- Closes the oil-filled gear case behind a robot's elbow and carries the rear bearings of two gear shafts.
- Datum: forearm axis on the cover's joint face; y left, z up, depth to the rear.
- Case rim, 20 mm wide, round four arcs: R168 at (0, 0), R122 at (120, −127), R104 at (215, −59), R104 at (224, 28). Twelve M8 threads, two 10 mm dowels, a 0.5 mm gasket between rim and cover.
- Main shaft: bearing cup 75 × 30 mm at (120.2, −127.1), from depth 15.5; up to 30 kN radial. The cup is turned to set the gear mesh, then locked, so it must be reachable from behind.
- Lay shaft: bearing 47 × 15.25 mm at (215.4, −58.6), from depth 15.5. Behind it and behind the cup lie shims, 0.5 mm nominal, which set the preload of the bearings.
- A 165 mm nut turns at the centre to depth 32.5. A 110 mm tube passes out through a 130 × 12 mm lip seal.
- Behind, at depth 51.5: a 162 mm plate with six M5 on a 144 mm circle, a cap with three M6 on a 186 mm circle, and a cable clip with one M6 at (215, 20).
- Oil must be filled and drained here. Hosed down. 400 a year.

This cover is also half a gearbox: if its bearing seats wander, the teeth bind. Rim and the three seats for cup, bearing and seal are therefore cut in one set-up, and two dowels bring them back to the same place on the case.

It is sand-cast in aluminium A356 from a split pattern, with 2° of draft. Aluminium keeps weight off the elbow. The back is 10 mm thick, and metal is added only where force or thread needs it: a 98 mm boss round the cup, a 70 mm boss round the lay shaft's bearing and a 208 mm collar round seal and nut.

A plug hole behind the cup lets a pin wrench turn it, and a side boss holds the M8 set screw that locks it. The cover screws' heads sink 13 mm into the back. Two M20 × 1.5 plugs, one high and one low, fill and drain the case. With the forearm level, 55 mm of oil would stay below the low one, so the case is drained with the forearm pointing straight up and the cover underneath; only a little then stays round the nut.

CAD program (CadQuery, mm):

```python
"""Gear cover. x runs forward along the forearm's axis, and the joint face lies at x = -262.5, so the brief's depth is -262.5 - x; y and z are the brief's."""

import math
import cadquery as cq


def polar(r, angle, centre=(0, 0)):
    return centre[0] + r * math.cos(math.radians(angle)), centre[1] + r * math.sin(math.radians(angle))


def ring(r, count, start=0, centre=(0, 0)):
    return [polar(r, start + 360 * k / count, centre) for k in range(count)]


def box(a0, a1, b0, b1, r):
    """A rectangle as an outline. An outline lists circles (a, b, r) anticlockwise."""
    return [(a0 + r, b0 + r, r), (a1 - r, b0 + r, r), (a1 - r, b1 - r, r), (a0 + r, b1 - r, r)]


def heading(a, b):
    return math.degrees(math.atan2(b[1] - a[1], b[0] - a[0]))


def apex(a, b, from_a, from_b):
    """The third corner of a triangle, on the right of the line from a to b."""
    d = math.dist(a, b)
    return polar(from_a, heading(a, b) - math.degrees(math.acos((from_a**2 + d**2 - from_b**2) / (2 * from_a * d))), a)


STOCK = 4  # on the machined faces of castings
DRAFT = math.tan(math.radians(2))  # of pieces that are moulded from a split pattern
CHAMFER = 0.5  # on turned edges and hole mouths that a hand meets
TIGHT = 0.02
THROUGH = 20  # by which a cored room runs past the skin
GASKET = 0.5  # fibre sheet under covers
ORIGIN = (0, 0)
PITCH = {5: 0.8, 6: 1, 8: 1.25}
CLEAR = {8: 9}

# pitch radii: module * teeth / 2
MAIN_WHEEL_R, MAIN_PINION_R = 5 * 56 / 2, 5 * 14 / 2
SECOND_WHEEL_R, SECOND_PINION_R = 3 * 64 / 2, 3 * 14 / 2
FIRST_WHEEL_R, FIRST_PINION_R = 1.5 * 96 / 2, 1.5 * 20 / 2
MOTOR_4 = (224, 28)
MAIN_SHAFT_AT = polar(MAIN_WHEEL_R + MAIN_PINION_R, -46.5)
LAY_SHAFT_AT = apex(MAIN_SHAFT_AT, MOTOR_4, SECOND_WHEEL_R + SECOND_PINION_R, FIRST_WHEEL_R + FIRST_PINION_R)
SHIM = 0.5  # nominal: each stack is chosen at assembly to preload its shaft's bearings
DOWEL_DEPTH = 15
LAY_SHAFT_BEARING = (20, 47, 15.25)
CUP_D, CUP_LENGTH, CUP_THROW, CUP_BOSS, CUP_LOCK = 75, 30, 0.3, (98, 46), (23, 58, 20)  # boss: across, deep; set screw: deep, its face, long
CUP_TURN = heading(ORIGIN, MAIN_SHAFT_AT) + 90
CUP_AT = polar(-CUP_THROW, CUP_TURN, MAIN_SHAFT_AT)
TUBE_SEAL = (110, 130, 12)
GEAR_CASE = [(0, 0, 168), (*MAIN_SHAFT_AT, 122), (*LAY_SHAFT_AT, 104), (*MOTOR_4, 104)]
GEAR_FACE = -262
GEAR_WALL = 20
GEAR_COVER_BACK, GEAR_COVER_FLOOR, COLLAR_FACE, COLLAR_D = -288, -278, -314, 208
GEAR_SCREW_SEAT, GEAR_PLUG_SEAT, GEAR_PLUG_BOSS = GEAR_COVER_BACK + 13, GEAR_COVER_BACK - 6, 34
NUT_ROOM_D, NUT_ROOM_FLOOR, TAIL_WAY = 182, -299, 114
COVER_BOSSES = [(CUP_AT, CUP_BOSS[0], CUP_BOSS[1] + 2), (LAY_SHAFT_AT, 70, 24)]  # across and deep
COVER_CLIP, COVER_CLIP_BOSS = (215, 20), 30
GLAND_SCREWS, REAR_CAP_SCREWS, GEAR_PLUGS = ring(72, 6, 10), ring(93, 3, 100), [(215, 68), (188, -165)]


def spot(up, level, at=(0, 0)):
    a, b = at
    return cq.Vector(level, a, b) if up[-1] == "X" else cq.Vector(a, b, level)


def on(up, level, at=(0, 0), turn=0):
    """The work plane that looks along up."""
    return cq.Plane(spot(up, level, at), spot(up, 0, polar(1, turn)), spot(up, -1 if up[0] == "-" else 1))


def strokes(shape, inset=0):
    """An outline as lines (start, end) and arcs (start, middle, end)."""
    rounds = [(a, b, r - inset) for a, b, r in shape]
    pairs = list(zip(rounds, rounds[1:] + rounds[:1]))
    normals = [heading(a, b) - math.degrees(math.acos((a[2] - b[2]) / math.dist(a[:2], b[:2]))) for a, b in pairs]
    out = []
    for (a, b), first, last in zip(pairs, normals, normals[1:] + normals[:1]):
        out.append((polar(a[2], first, a), polar(b[2], first, b)))
        swept = (last - first) % 360
        out.append(tuple(polar(b[2], first + swept * k / 2, b) for k in range(3)))
    return out


def sketch(axis, level, shape, inset=0):
    edges = [
        (cq.Edge.makeLine if len(s) == 2 else cq.Edge.makeThreePointArc)(*(spot(axis, level, p) for p in s))
        for s in strokes(shape, inset)
    ]
    return cq.Face.makeFromWires(cq.Wire.assembleEdges(edges))


def along(shape, inset, count):
    """Evenly spaced places round an outline."""
    rim = sketch("Z", 0, shape, inset).outerWire()
    return [(round(p.x, 1), round(p.y, 1)) for p in (rim.positionAt(k / count) for k in range(count))]


def turned(up, level, profile, at=(ORIGIN,), turn=23):
    """Revolves a profile of (r, place along the axis)."""
    solid = cq.Workplane("XZ").polyline(profile).close().revolve(360, (0, 0), (0, 1)).val()
    return cq.Workplane().newObject([solid.moved(cq.Location(on(up, level, p, turn))) for p in at])


def drafted(axis, first, last, shape, inset=0):
    """A rounded outline that narrows from first to last."""
    wide = sketch(axis, first, shape, inset).outerWire()
    narrow = sketch(axis, last, shape, inset + DRAFT * abs(last - first)).outerWire()
    return cq.Workplane(obj=cq.Solid.makeLoft([wide, narrow], True))


def bosses(axis, first, last, d, at=(ORIGIN,)):
    profile = [(0, first), (d / 2 + DRAFT * abs(last - first), first), (d / 2, last), (0, last)]
    return turned(axis, 0, profile, at, 217)


def hole_mouth(d, lead=0):
    return [(0, 0), *([(d / 2 + lead, 0)] if lead else []), (d / 2, -lead)]


def drill_point(d):
    return d / 2 * math.tan(math.radians(20))


def facing(up, level, d, inner=0, at=(ORIGIN,), stock=STOCK):
    top = stock + 1
    return turned(up, level, [(inner / 2, 0), (d / 2, 0), (d / 2, top), (inner / 2, top)], at)


def bore(up, level, d, depth, at=(ORIGIN,), lead=1):
    return turned(up, level, [*hole_mouth(d, lead), (d / 2, -depth), (0, -depth)], at)


def drilled(up, level, d, depth, at):
    return turned(up, level, [*hole_mouth(d), (d / 2, -depth), (0, -depth - drill_point(d))], at)


def tapped(up, level, d, depth, at, fine=0):
    pitch = fine or PITCH[d]
    pilot_d, pilot_depth = d - pitch, depth + 2.5 * pitch
    profile = [
        *hole_mouth(d), (d / 2, -depth), (pilot_d / 2, -depth),
        (pilot_d / 2, -pilot_depth), (0, -pilot_depth - drill_point(pilot_d)),
    ]
    return turned(up, level, profile, at)


def shaft_seats(up, floor, inward, shim=0):
    """The seat of an eccentric cup, and that of the lay shaft's bearing with a relief under its inner ring."""
    _, d, width = LAY_SHAFT_BEARING
    return [
        bore(up, floor, CUP_D, CUP_LENGTH + shim, [CUP_AT]),
        bore(up, floor, d - TIGHT, width + shim, [LAY_SHAFT_AT]),
        bore(up, floor + inward * (width + shim), 40, 1, [LAY_SHAFT_AT], lead=0),
    ]


def cup_access(up, floor, outward):
    """Seat and thread of the plug behind a cup, and the thread of its set screw."""
    face = floor + outward * CUP_BOSS[1]
    return [
        facing(up, face, 36, at=[CUP_AT], stock=2),
        tapped(up, face, 20, 19, [CUP_AT], 1.5),
        tapped("-Z", CUP_AT[1] - CUP_LOCK[1], 8, CUP_LOCK[2] + 4, [(floor + outward * CUP_LOCK[0], CUP_AT[0])]),
    ]


def lock_boss(floor, outward):
    return drafted("X", floor, floor + outward * (CUP_LOCK[0] + 11), box(CUP_AT[0] - 12, CUP_AT[0] + 12, CUP_AT[1] - CUP_LOCK[1], CUP_AT[1], 4))


GEAR_SCREWS, GEAR_DOWELS = along(GEAR_CASE, GEAR_WALL / 2, 12), along(GEAR_CASE, GEAR_WALL / 2, 24)[3::12]
GEAR_COVER_CUTS = [
    cq.Workplane("YZ", origin=(GEAR_FACE - GASKET, 0, 0)).rect(1000, 1000).extrude(STOCK + 1),
    bore("+X", NUT_ROOM_FLOOR, TUBE_SEAL[1], TUBE_SEAL[2]),
    *cup_access("-X", GEAR_COVER_FLOOR, -1),
    *shaft_seats("+X", GEAR_COVER_FLOOR, -1, SHIM),
    bore("+X", GEAR_FACE - GASKET, 10.04, DOWEL_DEPTH + 2, GEAR_DOWELS, lead=0.5),
    facing("-X", COLLAR_FACE, 220, 100),
    tapped("-X", COLLAR_FACE, 5, 10, GLAND_SCREWS),
    tapped("-X", COLLAR_FACE, 6, 11, REAR_CAP_SCREWS),
    facing("-X", COLLAR_FACE, 36, at=[COVER_CLIP]),
    tapped("-X", COLLAR_FACE, 6, 16, [COVER_CLIP]),
    bore("-X", GEAR_COVER_BACK, 14.5, 13, GEAR_SCREWS, lead=CHAMFER),
    drilled("-X", GEAR_SCREW_SEAT, CLEAR[8], 14, GEAR_SCREWS),
    facing("-X", GEAR_PLUG_SEAT, 40, at=GEAR_PLUGS),
    tapped("-X", GEAR_PLUG_SEAT, 20, 19, GEAR_PLUGS, 1.5),
]


def gear_cover_skin():
    skin = drafted("X", GEAR_FACE - GASKET + STOCK, GEAR_COVER_BACK, GEAR_CASE)
    skin = skin.union(bosses("X", GEAR_COVER_FLOOR, COLLAR_FACE - STOCK, COLLAR_D))
    for at, d, deep in COVER_BOSSES:
        skin = skin.union(bosses("X", GEAR_COVER_FLOOR, GEAR_COVER_FLOOR - deep, d, [at]))
    return (
        skin.union(lock_boss(GEAR_COVER_FLOOR, -1))
        .union(bosses("X", GEAR_COVER_FLOOR, GEAR_PLUG_SEAT - STOCK, GEAR_PLUG_BOSS, GEAR_PLUGS))
        .union(bosses("X", GEAR_COVER_FLOOR, COLLAR_FACE - STOCK, COVER_CLIP_BOSS, [COVER_CLIP]))
    )


def gear_cover_room():
    return (
        drafted("X", GEAR_FACE + 2 * STOCK, GEAR_COVER_FLOOR, GEAR_CASE, GEAR_WALL)
        .union(bosses("X", GEAR_FACE, NUT_ROOM_FLOOR, NUT_ROOM_D))
        .union(bosses("X", GEAR_FACE, COLLAR_FACE - THROUGH, TAIL_WAY))
    )


piece = gear_cover_skin().cut(gear_cover_room())
for cut in GEAR_COVER_CUTS:
    piece = piece.cut(cut, clean=False)

result = piece
```
